- Upper or lower chord plate of a crane runway beam, 400 mm high overall, that spans between two hall corbels.
- Datum: the middle of the beam. End plates stand at ±2,850 mm.
- The corbels take M20 bolts at ±2,800 mm along the beam and ±65 mm across it.
- An 8 mm web stands on the centreline. A 50 mm wide rail runs along the centreline of the upper plate.
- Arms of the passing crane hang 115 mm from the centreline.
- Two wheels, 3 m apart, press with 23 kN each. A side force of 4.3 kN can act at the rail anywhere along the span.
- Indoors, dry. 288 a year.

The side force sets the width. The upper plate takes it almost alone, as a flat beam: 4.3 kN × 5.6 m / 4 = 6.0 kNm. At 200 × 12 mm its section modulus is 12 × 200² / 6 = 80,000 mm³, so the stress is 75 MPa. The wheels add about 32 MPa. S355 carries that easily, and the plate's edge stays 15 mm clear of the crane's arms.

The plate is laser-cut to 5,700 mm with four 22 mm holes for the corbel bolts, welded into the beam bare, and painted only then. Upper and lower plates are one pattern, so nobody can mix them up. In the upper plate the holes stay empty. Their edges lie 54 mm from the centreline, well outside the rail and its welds.

CAD program (build123d, mm):

```python
"""Runway flange."""

from functools import cache
from build123d import *

BOTH = (-1, 1)
STANDING = (Align.CENTER, Align.CENTER, Align.MIN)
CLEAR = {5: 5.5, 6: 6.6, 8: 9, 10: 11, 12: 13.5, 16: 17.5, 20: 22}  # ISO 273
BEAM_L = 5700
BEAM_W = 200
BEAM_FLANGE = 12
CORBEL_BOLTS = [(s * (BEAM_L / 2 - 50), t * 65) for s in BOTH for t in BOTH]


def holes(d, places, depth=None):
    with Locations(*places):
        Hole(d / 2, depth)


@cache
def make_runway_flange():
    with BuildPart() as piece:
        Box(BEAM_L, BEAM_W, BEAM_FLANGE, align=STANDING)
        holes(CLEAR[20], CORBEL_BOLTS)
    return piece.part


result = make_runway_flange()
```
